This ring holds the glass of a hunter pocket watch and must come off for service without screws. Heights are from the case ring's seat, radii from the watch's centre, and angles from the crown.

- Case rib: inner radius 23.25, 0.6 high. Its undercut has radius 23.3 up to 0.15, closing to 23.25 at 0.5. At 180° the rib is cut off flat, 22.4 from the centre.
- Movement: radius 21.85, top at 0.9. Dial: radius 21.4, top at 1.5.
- Glass: 42.2 across, edge 0.6 thick, domed 1.1 over a radius of 20.8.
- Minute hand: tip at radius 18.3, top at 2.4.
- Shut lid: its inside is at 3.0 at radius 21.3, and 4.2 at the centre.
- Passing beneath: the catch at 0°, 6 wide, 1.7 high, moving in to radius 22; a lever from 12° to 27°, 0.43 high; a spring horn at 180°, 2.2 wide with its swing, 0.9 high.
- Two 1.5 pins at radius 23.1, at -58° and 113°, 0.6 high.

We need 300 a year, gold in colour.

The glass has little room, so its seat comes first. At 2.3 mm up, the dome clears the minute hand's tip by 0.15 mm and the shut lid by 0.2 mm at the centre, though only about 0.12 mm at the glass's edge. The glass is cemented in a 42.24 mm rebate.

To hold without screws, the foot has a lip of 23.31 mm radius, which springs past the rib's 23.25 mm mouth into the undercut. Inside, steps clear the movement and the dial by 0.1 mm in height.

I turn it in free-cutting brass, then mill the openings from below. The catch gets a pocket 7 mm wide and 1.8 mm high. Lever and horn get slots 0.95 mm high, 7 and 2.6 mm wide. At 180° a flat follows the rib's. Two 1.6 mm reliefs fit over the pins, so the bezel can't turn and its openings stay in place. It is polished and gilded.

The model, in CadQuery:

```python
"""Bezel. The case ring's seat, from which the brief counts heights, is at z = 3 here; the crown lies toward +x."""

import math

import cadquery as cq


def polar(r, angle):
    return r * math.cos(math.radians(angle)), r * math.sin(math.radians(angle))


def stepped(z, *steps):
    """A turned outline as (r, z), from steps of (diameter, z where it ends)."""
    starts = [z, *(end for _, end in steps)]
    return [(d / 2, at) for (d, end), start in zip(steps, starts) for at in (start, end)]


RUN = 0.04
SNUG = 0.01
CASE_R = 26
SEAT = 3
RIB_IN = 23.25
RIB_TOP = 3.6
BEZEL_SNAP = [(23.3, SEAT), (23.3, 3.15), (RIB_IN, 3.5)]  # the bezel springs into this undercut
HINGE_FLAT_X = -22.4  # rib and bezel are cut off flat here, to stand back from the lid's hinge
SPRING_PIN_R = 23.1
PIN_RELIEF_D = 1.6
CATCH_PIN = -58
LIFT_PIN = 113
SPRING_PINS = [polar(SPRING_PIN_R, angle) for angle in (CATCH_PIN, LIFT_PIN)]
HOOK_TOP = 4.7
CATCH_NOTCH_W = 7
LIFT_NOTCH_W = 2.6
LEVER_GAP_W = 6
LEVER_GAP = 16
PLATE_TOP = 3.9
DIAL_T = 0.6
DIAL_FACE = PLATE_TOP + DIAL_T
SIGHT_R = 20.8
CRYSTAL_R = 21.1
CRYSTAL_Z = 5.3
BEZEL_TOP = 5.65
BEZEL_NOTCH_X = 21.2
BEZEL_NOTCH_TOP = HOOK_TOP + 0.1
BEZEL_GAP_TOP = PLATE_TOP + 0.05
PIN_RELIEF_TOP = RIB_TOP + 0.1
BEZEL_GAPS = (0, CATCH_NOTCH_W), (LEVER_GAP + 3, LEVER_GAP_W + 1), (180, LIFT_NOTCH_W)
BEZEL_INSIDE = stepped(SEAT, (43.9, 4), (43, DIAL_FACE + 0.1), (2 * SIGHT_R, CRYSTAL_Z), (2 * CRYSTAL_R + RUN, BEZEL_TOP))


def radial_gap(angle, width):
    """A round-ended bar from radius 20 to 24, turned to its angle."""
    return (
        cq.Workplane("XY", origin=(0, 0, SEAT))
        .center(22, 0)
        .slot2D(4 + width, width)
        .extrude(BEZEL_GAP_TOP - SEAT)
        .rotate((0, 0, 0), (0, 0, 1), angle)
    )


# turned ring: up the outside, down the inside
profile = cq.Workplane("XZ").moveTo(RIB_IN - 0.02, SEAT)
for r, z in BEZEL_SNAP[1:]:
    profile = profile.lineTo(r + SNUG, z)
profile = (
    profile.lineTo(RIB_IN + SNUG, 4.1)
    .radiusArc((22.2, 5.1), -4)
    .lineTo(22, 5.15)
    .radiusArc((21.4, BEZEL_TOP), -2)
)
for r, z in reversed(BEZEL_INSIDE):
    profile = profile.lineTo(r, z)
bezel = profile.close().revolve(360, (0, 0), (0, 1))

for angle, width in BEZEL_GAPS:
    bezel = bezel.cut(radial_gap(angle, width))

bezel_notch = (
    cq.Workplane("XY", origin=(BEZEL_NOTCH_X, 0, SEAT))
    .box(CASE_R - BEZEL_NOTCH_X, CATCH_NOTCH_W, BEZEL_NOTCH_TOP - SEAT, centered=(False, True, False))
    .edges("|Z")
    .fillet(0.55)
)
hinge_flat = cq.Workplane("XY", origin=(-CASE_R, 0, SEAT)).box(
    HINGE_FLAT_X + CASE_R, 24, BEZEL_TOP - SEAT, centered=(False, True, False)
)
pin_reliefs = (
    cq.Workplane("XY", origin=(0, 0, SEAT))
    .pushPoints(SPRING_PINS)
    .circle(PIN_RELIEF_D / 2)
    .extrude(PIN_RELIEF_TOP - SEAT)
)

result = bezel.cut(bezel_notch).cut(hinge_flat).cut(pin_reliefs)
```
